On a guitar tuning peg, a knob turns on top of a fixed zinc neck. This washer lies between them and gives the knob its smooth, steady drag.

- Below: the neck's chromed top, flat from its 4.5 mm bore out to about 6.4 mm, then rounded off to 7.3 mm.
- Above: a bowed steel spring washer, 7 mm across, whose smooth crown slides on this part.
- Through the middle: a 4.4 mm steel stem that turns.
- Height between neck and spring: 1.6 mm.
- Load: 30 N at rest, up to 100 N when the string is tight.
- Movement is slow and by hand, greased on both faces. It must not stick or squeak.
- The edge is visible.
- Quantity: 300,000 a year.

Acetal slides well on chrome and steel and does not stick when it starts to move. It can be injection moulded to size, with no second operation.

The part is a plain flat ring, 1.6 mm thick to fill the height given. The 4.6 mm bore runs 0.2 mm loose on the stem, so the drag comes from the faces and not from the bore. The outside is 7.1 mm, which covers the spring washer and stays just inside the neck's edge.

The neck supports it only between 4.6 and about 6.4 mm, some 15 mm². At 100 N that is under 7 MPa, far below what acetal bears. Both faces are alike, so it cannot be fitted upside down.

CAD program (OpenSCAD, mm):

```openscad
// Friction washer.

$fn = 96;

WASHER_BORE = 4.6;
FRICTION_D = 7.1;
FRICTION_T = 1.6;
d = FRICTION_D;
bore = WASHER_BORE;
thickness = FRICTION_T;

module washer() {
    linear_extrude(height = thickness)
        difference() {
            circle(d = d);
            circle(d = bore);
        }
}

washer();
```
